Two wheels turn side by side in a fork, and the part wanted is the fixed axle through them.

Measure from the fork's middle. The fork's plates stand from 91 to 111 mm out on each side, with 50.3 mm holes. The wheels' bearings and spacers form a stack with a 40 mm bore, from -79 to +79. In the right plate sits a bush of 40.3 mm bore that the stack is clamped against. An M16 bolt with a 12 mm thick washer pulls from outside that plate. On the left the axle must clamp the stack but stay free to slide in its plate, so that weld distortion doesn't pinch the bearings. It goes in last, through spacers that may hang 0.5 mm off centre.

One wheel, 43 mm off the middle, may carry the caster's whole 26 kN. 120 a year, please.

A headed axle does both jobs on the left: its 50 mm head bears on the stack at -79 mm and slides in the plate's hole. The head is 44 mm long and stands 12 mm outside the plate, where two flats, 41 mm across, take a spanner against the bolt's torque.

The shank is 39.98 mm for a sliding fit in the bearings, and 187 mm long. It stops 3 mm short of the washer, so the bolt draws the stack together before the axle touches. The end is tapped M16, 40 mm deep. A taper of 2 mm in radius over 6 mm finds its way through the spacers.

With 26 kN on one wheel, the nearer plate takes 18.5 kN at 58 mm, or 1.07 kN m. That is 171 MPa in the shank, a steady load that C45 carries without hardening. It is turned from bar and blackened.

The model, in FreeCAD:

```python
"""Caster axle. Z runs along it from left to right; z = 0 is the head's face on the stack, 79 mm left of the fork's middle."""

import math
import FreeCAD as App
import Part
from FreeCAD import Vector

SIDES = (-1, 1)
TAP_DRILL = {3: 2.5, 4: 3.3, 5: 4.2, 6: 5, 8: 6.8, 10: 8.5, 16: 14, 20: 17.5}
SEAT_TIGHT = 0.02
END_GAP = 3
END_TAP = 40
CASTER_W = 80
BALL_BEARING, BEARING_SINK = (40, 80, 18), 4  # 6208
SLEEVE_D = 50
TWIN_GAP = 6
TWIN_X = (CASTER_W + TWIN_GAP) / 2
STACK_X = TWIN_X + CASTER_W / 2 - BEARING_SINK  # the faces of the outer bearings
LEG_T = 20
LEG_X = TWIN_X + CASTER_W / 2 + 8
AXLE_FLATS = (41, 10)
AXLE_LEAD_IN = (2, 6)
AXLE_HEAD_L, CASTER_AXLE_L = LEG_X + LEG_T + 12 - STACK_X, STACK_X + LEG_X + LEG_T - END_GAP


def half_section(*points):
    """The half section (radius, height) of a round piece."""
    corners = [Vector(0, radius, height) for radius, height in points]
    return Part.Face(Part.makePolygon(corners + corners[:1]))


def tapped_section(d, thread, drilled):
    """A blind tapped hole that goes down from z = 0, with the point of a carbide drill."""
    r = TAP_DRILL[d] / 2
    return half_section((0, 0), (0, -drilled - r * math.tan(math.radians(20))), (r, -drilled), (r, -thread), (d / 2, -thread), (d / 2, 0))


def make_tapped_hole(d, thread, drilled):
    return tapped_section(d, thread, drilled).revolve(Vector(0, 0, 0), Vector(0, 0, 1), 360)


END_DRILL = END_TAP + 8


def spanner_flats(across, length, z):
    """What is milled off both sides of a round end."""
    return [Part.makeBox(2 * across, across, length, Vector(-across, side * across - across / 2, z)) for side in SIDES]


CASTER_AXLE_D = BALL_BEARING[0] - SEAT_TIGHT

r, head, (taper, long) = CASTER_AXLE_D / 2, SLEEVE_D / 2, AXLE_LEAD_IN
axle = half_section((0, -AXLE_HEAD_L), (head - 1, -AXLE_HEAD_L), (head, 1 - AXLE_HEAD_L), (head, -1), (head - 1, 0), (r, 0), (r, CASTER_AXLE_L - long),
                    (r - taper, CASTER_AXLE_L), (0, CASTER_AXLE_L)).revolve(Vector(0, 0, 0), Vector(0, 0, 1), 360)
for side in spanner_flats(*AXLE_FLATS, -AXLE_HEAD_L):
    axle = axle.cut(side)
axle = axle.cut(make_tapped_hole(16, END_TAP, END_DRILL).translated(Vector(0, 0, CASTER_AXLE_L)))

result = axle.removeSplitter()
Part.show(result)
```
